- Job: spread the light of an LED so that a flying ball is seen from above and from all sides.
- Datum: the ball's vertical axis, heights from the ball's centre; x runs through the two notches below; mm.
- Stands on a cover: top z -11.9, underside z -13.6, hole radius 15.4, with two opposite notches to radius 16.7, 8.4 wide.
- Carries a cap on top: outer sphere radius 17.6 about z -12.1, edge radius 11.5, thickness 1.1, flush with the dome. Its two Ø1.8 pegs stand 6 from the axis, at -45° to x, and reach 3.8 below the cap.
- Keep clear of a wire aerial inside, up to radius 13 and z -6, and of propeller tips from radius 21.3.
- Fitted by hand from above. Knocks and falls, 0 to 45 °C. 30,000 a year.

Spreading light and surviving knocks points to diffusing polycarbonate, injection moulded with a 1.1 mm wall. The shell follows the cap's sphere, radius 17.6 mm, and steps down 1.1 mm under the cap so that the two are flush.

In the middle of that seat is a flat, 0.6 mm lower. The gate stands there, and the cap hides what it leaves.

Two tabs, 8 mm wide and 1 mm thick, drop through the notches. Their barbs reach 0.6 mm past the notch, with 0.15 mm of play below the cover so that they still drop in at the moulding's limits. I use two and not more, so that the shell can go oval as they enter. The barbs cost two slides in a small mould.

Holes of 2 mm take the cap's pegs with 0.1 mm of play all round.

CAD program (CadQuery, mm):

```python
"""Dome. Tabs on its own x; in the product they lie on a diagonal."""

import math
import cadquery as cq

DRAFT = 1
WALL = 1.1
GATE_ROOM = 0.6  # for what a gate leaves standing
SNAP_PLAY = 0.15  # between each barb and the cover's underside, so that it still drops in at the moulding's limits
DECK_Z = -13.6  # the cover's underside
COVER_Z = -11.9
ROTOR_AZ = [45, 135, 225, 315]
DOME_R, DOME_Z = 17.6, -12.1
NOTCH_R = 16.7
TAB_T, TAB_W, TAB_BITE, TAB_NOSE = 1, 8, 0.6, 1.3  # two tabs, so that the shell gives by going oval
CAP_R, CAP_T = 11.5, 1.1
CAP_PEG_D = 1.8
CAP_PEG_X = 6


def ball_radius(z, radius):
    return math.sqrt(radius**2 - z**2)


CAP_SEAT_R = DOME_R - CAP_T
CAP_PEG_Z = DOME_Z + ball_radius(CAP_PEG_X, CAP_SEAT_R)
DOME_FLAT_Z = DOME_Z + CAP_SEAT_R - GATE_ROOM  # the dome's gate stands on this flat, clear of the cap

inner, under = DOME_R - WALL, CAP_SEAT_R - WALL
rim = COVER_Z - DOME_Z
step = CAP_R + 0.05
flat, under_flat = ball_radius(CAP_SEAT_R - GATE_ROOM, CAP_SEAT_R), ball_radius(under - GATE_ROOM, under)


def at(radius, r):
    return r, DOME_Z + ball_radius(r, radius)


face, barb, catch = NOTCH_R - 0.1, NOTCH_R + TAB_BITE, DECK_Z - SNAP_PLAY
tab_sides = (
    cq.Workplane("XY")
    .workplane(offset=DECK_Z - TAB_NOSE)
    .pushPoints([(NOTCH_R, 0), (-NOTCH_R, 0)])
    .rect(8, TAB_W)
    .extrude(10, taper=-DRAFT)
)
tab = (
    cq.Workplane("XZ")
    .polyline([
        (face - TAB_T, DECK_Z - TAB_NOSE), (face - 0.1, DECK_Z - TAB_NOSE), (barb, catch - 0.2), (barb, catch), (face, catch),
        (face, COVER_Z + 4), (face - TAB_T - 0.15, COVER_Z + 6.5),
    ])
    .close()
    .revolve(360, (0, 0, 0), (0, 1, 0))
    .intersect(tab_sides)
)

cap_pegs = (
    cq.Workplane("XY")
    .workplane(offset=CAP_PEG_Z)
    .polarArray(CAP_PEG_X, -ROTOR_AZ[0], 360, 2)
    .circle(CAP_PEG_D / 2 + 0.1)
    .extrude(3, both=True)
)

dome = (
    cq.Workplane("XZ")
    .moveTo(ball_radius(rim, DOME_R), COVER_Z)
    .threePointArc(at(DOME_R, step + 3), at(DOME_R, step))
    .lineTo(*at(CAP_SEAT_R, step))
    .threePointArc(at(CAP_SEAT_R, (step + flat) / 2), at(CAP_SEAT_R, flat))
    .lineTo(0, DOME_FLAT_Z)
    .lineTo(0, DOME_FLAT_Z - WALL)
    .lineTo(*at(under, under_flat))
    .threePointArc(at(under, (step + under_flat) / 2), at(under, step))
    .lineTo(*at(inner, step + 2))
    .threePointArc(at(inner, step + 3), (ball_radius(rim, inner), COVER_Z))
    .close()
    .revolve(360, (0, 0, 0), (0, 1, 0))
    .union(tab)
    .cut(cap_pegs)
)

result = dome
```
